A coloured cover dresses the top and nose of a pocket quadcopter and keeps its nose lens in place. Datum: x to the nose, y left, z up from the floor, in mm.

- Body: flat roof at z 21.2, 16.6 wide. The nose slopes at 60° to the level, from x 26.6 at z 7.3 up to the roof.
- Openings for fastening, 3.0 long, lie at x -19.4 (to y ±3.7) and x 20.2 (to y ±5.6). Ledges under them face down at z 15.35 and 11.15.
- The body's tail slopes at 58° to the level, from x -27.5 at z 15.2 up to the roof. It is open over a width of 15.2 above z 15.2, and this part closes it.
- Lens: a level plug with its axis at z 11.03, 3.2 in diameter as measured on the slope, with a wider flange behind.
- Camera: it looks out level under the nose, and this part must not hide its view. Its optic is 3.6 in diameter, centred at y 0 and z 5.4, and ends at x 26.4.
- The body's upper shell has its gate, 2.5 wide, at the foot of the nose at y -5.1, below z 7.3. A vestige stays there, under this part's tip.
- It goes on from above, without tools, and must stay on in a 1 m drop.
- 200,000 a year.

Four hooks, moulded in one piece with the cover, use the openings and need no screws. Each has a 0.4 barb and bends about 0.35 on its way in. The rear pair is 6.0 long from roof to catch and 1.1 thick at the root, so the strain is 1.5 x 1.1 x 0.35/6.0² = 1.6%. The nose pair is only 5.3 long at its front edge and sees about 2% there. ABS stands that for a single snap.

The skin is 1.05 thick, thinning to 0.75 at its long edges, and follows roof and nose. It is 15 wide with a waist of 9.8. A flap at the back drops into the open tail. The lens hole is 3.4 across, 0.1 clear a side and smaller than the flange, so the cover shuts the lens in. The hooks' catches are undercuts, so the injection mould has slides from both sides. The lens hole runs level through the sloping nose and is an undercut too, so a third slide comes from the front.

The part in CadQuery (millimetres):

```python
"""Top cover."""

from math import cos, radians, sin, tan
import cadquery as cq

RIB_DRAFT = 0.6
PLAY = 0.1  # a side, where mouldings run on each other
LEAD_IN = 0.3
HINGE_Z = 6.5
NOSE_Z = 7.3
SEAM_Z = 15.2
ROOF_Z = 21.2
SEAM_X = (1.5, 8.0)  # between these the body's seam falls from SEAM_Z to HINGE_Z
NOSE_X = 26.6
NOSE_SLOPE = 60
NOSE_R = 4.8
TAIL_SLOPE = 58
COVER_T, COVER_Y, COVER_FLAT_Y, COVER_LAND = 1.05, 7.5, 6.1, 0.75
COVER_TAIL_X, FLAP_X = -27.9, -26.7
WAIST = [(-13.9, 8.5), (-9.5, 4.9), (3.4, 4.9), (7, 8.5)]
WAIST_BEVEL = 0.6
VISOR_W, VISOR_Z = 5.3, 7.75
GATE_Y, GATE_W, GATE_ROOM = -5.1, 2.5, 0.55  # the upper shell's gate, and the relief for its vestige behind the cover's tip
LENS_Z = 10.5  # on the nose; square out from there by COVER_T, at z 11.03, lies the lens's level axis
LENS_D = 3.2
HOOKS = [(-19.4, 3.6, 15.2), (20.2, 5.5, 11)]  # x, outer face and catch of each pair
HOOK_W, HOOK_T, BARB, BARB_H = 2.4, (1.1, 1.0), 0.4, 0.8
FAR = 80


def slope(angle):
    return tan(radians(angle))


def block(x, y, z):
    """A box between the limits given on each axis."""
    return cq.Workplane(origin=(x[0], y[0], z[0])).box(x[1] - x[0], y[1] - y[0], z[1] - z[0], centered=False)


def around(centre, size):
    return centre - size / 2, centre + size / 2


def side_view(y, top, nose, tail, r):
    """The body's outline from the side, in the plane at y."""
    brow = nose - (top - NOSE_Z) / slope(NOSE_SLOPE)
    t = r * slope(NOSE_SLOPE / 2)  # from the brow's corner to the ends of its rounding
    return (
        cq.Workplane("XZ", origin=(0, y, 0))
        .moveTo(tail, 0)
        .lineTo(nose, 0)
        .lineTo(nose, NOSE_Z)
        .lineTo(brow + t * cos(radians(NOSE_SLOPE)), top - t * sin(radians(NOSE_SLOPE)))
        .tangentArcPoint((brow - t, top), relative=False)
        .lineTo(tail + (top - SEAM_Z) / slope(TAIL_SLOPE), top)
        .lineTo(tail, SEAM_Z)
        .close()
    )


def below_seam():
    return (
        cq.Workplane("XZ")
        .polyline([(-FAR, -FAR), (FAR, -FAR), (FAR, HINGE_Z), (SEAM_X[1], HINGE_Z), (SEAM_X[0], SEAM_Z), (-FAR, SEAM_Z)])
        .close()
        .extrude(FAR, both=True)
    )


ACROSS_NOSE = 1 / sin(radians(NOSE_SLOPE))  # a thickness on the nose, measured along x


def under_cover():
    """What lies under the cover, at any width."""
    return (
        side_view(0, ROOF_Z, NOSE_X, FLAP_X, NOSE_R)
        .extrude(FAR, both=True)
        .union(below_seam().translate((0, 0, PLAY)))
        .union(block((NOSE_X - 1, FAR), around(0, VISOR_W), (0, VISOR_Z)))
        .union(block((NOSE_X - 1, NOSE_X + GATE_ROOM), around(GATE_Y, GATE_W + 2 * LEAD_IN), (0, NOSE_Z)))
    )


def lens_hole():
    """A level hole through the cover, round on the nose's slope."""
    r = LENS_D / 2 + PLAY
    return (
        cq.Workplane("YZ", origin=(0, 0, LENS_Z + COVER_T * cos(radians(NOSE_SLOPE))))
        .ellipse(r, r * sin(radians(NOSE_SLOPE)))
        .extrude(FAR)
    )


def waist():
    def section(z):
        return cq.Workplane(origin=(0, 0, z)).polyline(WAIST).close().val()

    sections = [
        section(ROOF_Z - 1),
        section(ROOF_Z + COVER_LAND - 0.05),
        section(ROOF_Z + COVER_T + 0.05).offset2D(WAIST_BEVEL, "intersection")[0],
    ]
    return cq.Workplane(obj=cq.Solid.makeLoft(sections, True))


def hook(x, y, z):
    """A long, tapered hook, drafted toward its tip."""
    tip = z - BARB_H
    root_x = HOOK_W / 2
    tip_x = root_x - (ROOF_Z - tip) * slope(RIB_DRAFT)
    rib = (
        cq.Workplane("XZ")
        .polyline([(x - root_x, ROOF_Z), (x - tip_x, tip), (x + tip_x, tip), (x + root_x, ROOF_Z)])
        .close()
        .extrude(COVER_Y, both=True)
    )
    return (
        cq.Workplane("YZ", origin=(x, 0, 0))
        .polyline([
            (y - HOOK_T[0], ROOF_Z + PLAY), (y - HOOK_T[1], tip), (y - 0.1, tip),
            (y + BARB, z - 0.1), (y + BARB, z), (y, z), (y, ROOF_Z + PLAY),
        ])
        .close()
        .extrude(HOOK_W, both=True)
        .intersect(rib)
    )


def make_top_cover():
    def outline(y, t, tail):
        return side_view(y, ROOF_Z + t, NOSE_X + t * ACROSS_NOSE, tail, NOSE_R + t).val()

    edges = [outline(s * COVER_Y, COVER_LAND, COVER_TAIL_X + 0.15) for s in (-1, 1)]
    flats = [outline(s * COVER_FLAT_Y, COVER_T, COVER_TAIL_X) for s in (-1, 1)]
    under = under_cover()
    side = waist()
    cover = (
        cq.Workplane(obj=cq.Solid.makeLoft([edges[0], *flats, edges[1]], True))
        .cut(under)
        .cut(side)
        .cut(side.mirror("XZ"))
        .cut(lens_hole())
    )
    for x, y, z in HOOKS:  # long, tapered hooks, bent 0.35 on their way in
        one = hook(x, y, z).intersect(under)
        cover = cover.union(one).union(one.mirror("XZ"))
    return cover


result = make_top_cover()
```
